Behind the turning brush of a robot vacuum cleaner, something must stop the dirt that the brush throws back, so that it goes up into the suction. This part does that, and rides over uneven floors at 0.28 m/s. It mounts in a slot, 116 x 1.4 mm, through a plate 2 mm thick whose top is 8 mm above the floor. The plate belongs to a guard that pulls off downward; the robot's hull is 4 mm above it. The brush's axis is 22.7 mm ahead of the slot and 20 mm above the floor, and its bristles reach 21.2 mm from it. They are 140 mm long, and their middle lies 4 mm to the robot's left of the slot's. The part should need no fasteners and be easy to replace. Volume: 50,000 a year.

A stiff strip would catch on tile joints, so this is a soft strip of TPE, moulded in one piece with its fixing. It drops into the slot from above. A flange, 4 mm wide and 1.6 mm thick, keeps it from falling through, and the hull 2.4 mm above keeps it from being pushed out. The neck is 1.7 mm thick in a 1.4 mm slot, so it is squeezed by 0.3 mm and doesn't rattle.

Below the plate the lip runs down 6 mm and just reaches the floor. It tapers by 3° a side to about 1.1 mm at the edge, so it is softer than a lip of even thickness and leaves its mould easily. It bends most about 1 mm below the plate, and hardly at all at its edge. The flange stays about 2 mm clear of the bristles. The gate is on the flange's edge, away from the lip.

The strip is 140 mm long, as the bristles are. One that fits the slot of 116 mm is too short: the bristles run 8 mm past its right end and 16 mm past its left, and the dirt that they throw back there gets by. The guard's designer is therefore asked to lengthen the slot to 140 mm, by 8 mm at its right end and 16 mm at its left. That moves its middle 4 mm to the left, so that slot and strip both end with the bristles. The strip fits only this longer slot.

CAD program (build123d, mm):

```python
"""Scraper. z = 0 is the top of the plate, 8 mm above the floor."""

from build123d import *

DRAFT = 0.6
WALL = 2
GUARD_Z = 6
SCRAPER_L = 140  # as long as the bristles, and as the slot that the guard needs


def rectangle(x0, x1, y0, y1, r=0, grow=0):
    with BuildSketch() as sketch:
        with Locations(((x0 + x1) / 2, (y0 + y1) / 2)):
            Rectangle(abs(x1 - x0) + 2 * grow, abs(y1 - y0) + 2 * grow)
        if r:
            fillet(sketch.vertices(), r)
    return sketch.sketch


def prism(sketch, z0, z1, draft=DRAFT):
    """The sketch stands at z0 and runs to z1. It narrows on the way by the draft, or widens if that is negative."""
    [face] = sketch.faces()
    solid = Solid.extrude(Pos(0, 0, z0) * face, (0, 0, z1 - z0))
    walls = [f for f in solid.faces() if abs(f.normal_at().Z) < 0.5]
    return solid.draft(walls, Plane((0, 0, z0), z_dir=(0, 0, z1 - z0)), draft) if draft else solid


def pad(sketches, z0, z1, draft=DRAFT, mode=Mode.ADD):
    add([prism(s, z0, z1, draft) for s in (sketches if isinstance(sketches, list) else [sketches])], mode=mode)


half = SCRAPER_L / 2
with BuildPart() as scraper:
    pad(rectangle(-half - 1, half + 1, -2, 2), 0, 1.6, 0)
    pad(rectangle(-half, half, -0.85, 0.85), 0, -WALL, 0)  # squeezed by 0.3 in its slot
    pad(rectangle(-half, half, -0.85, 0.85), -WALL, -GUARD_Z - WALL, 3)  # its lip reaches the floor

result = scraper.part
```
